In this fan motor the rotor spins round the stator. The cup is the rotor's body: it carries the magnets and drives the wheel. Its datum is the stator core's front end, measured rearward.
- Core: 150 mm in diameter, 60 mm long. Its windings reach 13 mm past each end.
- Magnets: ten ferrite segments, 60 x 41 x 6 mm, about 0.4 T remanence, 1 mm from the core. The cup closes their magnetic circuit.
- Hub in front: steel, with a 43.7 mm boss that holds the shaft. It seats on the cup's nose 38 mm ahead of the datum, out to 58 mm in diameter; from there to 78 mm its rim stands 0.8 mm clear, so that water can leave.
- Wheel flange: steel, 172.4 mm bore, at 20.5 to 30.5 mm.
- Water seal: a fixed collar of 174 mm bore begins at 64 mm. The cup runs inside it with 0.7 to 1 mm of gap and at least 10 mm of overlap. Fixed ribs begin at 82 mm.
- 11 N m at 2,750 rpm.
- Condensate must drain when the motor stands nose down.
- 4,000 a year.

The cup has to conduct magnetic flux, so it is steel. I take DC01 and deep-draw it, as the shape is a cylinder 114 mm deep with an end wall.

The sheet is 4.5 mm and the magnets' seat is bored to 164 mm, which leaves 4 mm of wall. Half a magnet's width feeds that wall: 0.4 × 6/7 × 20.7 / 4 gives about 1.8 T, an estimate. Steel is close to saturation there, so I go no thinner.

The seat is bored after hub and flange are welded on, because the heat would pull it out of round and the air gap is only 1 mm. The cut stops level with the core's front end and leaves a ledge of about 0.5 mm to set the magnets against. At speed each magnet presses outward into the wall with 0.072 × 288² × 0.079 = 470 N.

Outside, the cup is 172 mm in diameter and ends at 76 mm, 12 mm inside the collar. Corners of 14 mm radius help the draw. Four 4.5 mm holes in the nose drain it.

The part in FreeCAD (millimetres):

```python
"""Rotor cup. z points rearward; the brief's datum, the stator core's front end, lies at CORE_Z, not at 0."""

import math

import FreeCAD as App
import Part
from FreeCAD import Vector

PLATE = 500
CUP_R, CUP_T, MAGNET_SEAT_R, NOSE_Z, CUP_END = 86, 4.5, 82, 224, 338
HUB_D = 44
WEEP_R = 33
WEEP_D = 4.5
CUP = [(HUB_D / 2, NOSE_Z), (51, NOSE_Z), (CUP_R, 235), (CUP_R, CUP_END)], [14, 14]
CORE_Z = 262


def circle_of(radius, count):
    angles = [2 * math.pi * i / count for i in range(count)]
    return [(radius * math.cos(a), radius * math.sin(a)) for a in angles]


WEEPS = circle_of(WEEP_R, 4)


def drilled(shape, places, d):
    return shape.cut([Part.makeCylinder(d / 2, 2 * PLATE, Vector(x, y, -PLATE)) for x, y in places])


def left_of(direction):
    return Vector(-direction.z, 0, direction.x)


def meridian(profile, t=0):
    """Edges of the rounded profile, moved t to its left; all its corners turn left."""
    points = [Vector(x, 0, z) for x, z in profile[0]]
    ways = [(b - a).normalize() for a, b in zip(points, points[1:])]
    edges = []
    start = points[0] + left_of(ways[0]) * t
    for corner, u, v, radius in zip(points[1:-1], ways, ways[1:], profile[1]):
        inward = (v - u).normalize()
        centre = corner + inward * (radius / math.cos(u.getAngle(v) / 2))
        r = radius - t
        p1 = centre - left_of(u) * r
        p2 = centre - inward * r
        p3 = centre - left_of(v) * r
        edges += [Part.makeLine(start, p1), Part.Arc(p1, p2, p3).toShape()]
        start = p3
    end = points[-1] + left_of(ways[-1]) * t
    edges.append(Part.makeLine(start, end))
    return edges, points[0] + left_of(ways[0]) * t, end


def dished(profile, t):
    """A round piece of sheet; the profile is one of its faces."""
    outer, outer_start, outer_end = meridian(profile)
    inner, inner_start, inner_end = meridian(profile, t)
    wire = Part.Wire(
        outer
        + [Part.makeLine(outer_end, inner_end)]
        + inner[::-1]
        + [Part.makeLine(inner_start, outer_start)]
    )
    return Part.Face(wire).revolve(Vector(0, 0, 0), Vector(0, 0, 1), 360)


part = dished(CUP, CUP_T)
part = part.cut(Part.makeCylinder(MAGNET_SEAT_R, CUP_END - CORE_Z, Vector(0, 0, CORE_Z)))
part = drilled(part, WEEPS, WEEP_D)

result = part.removeSplitter()
Part.show(result)
```
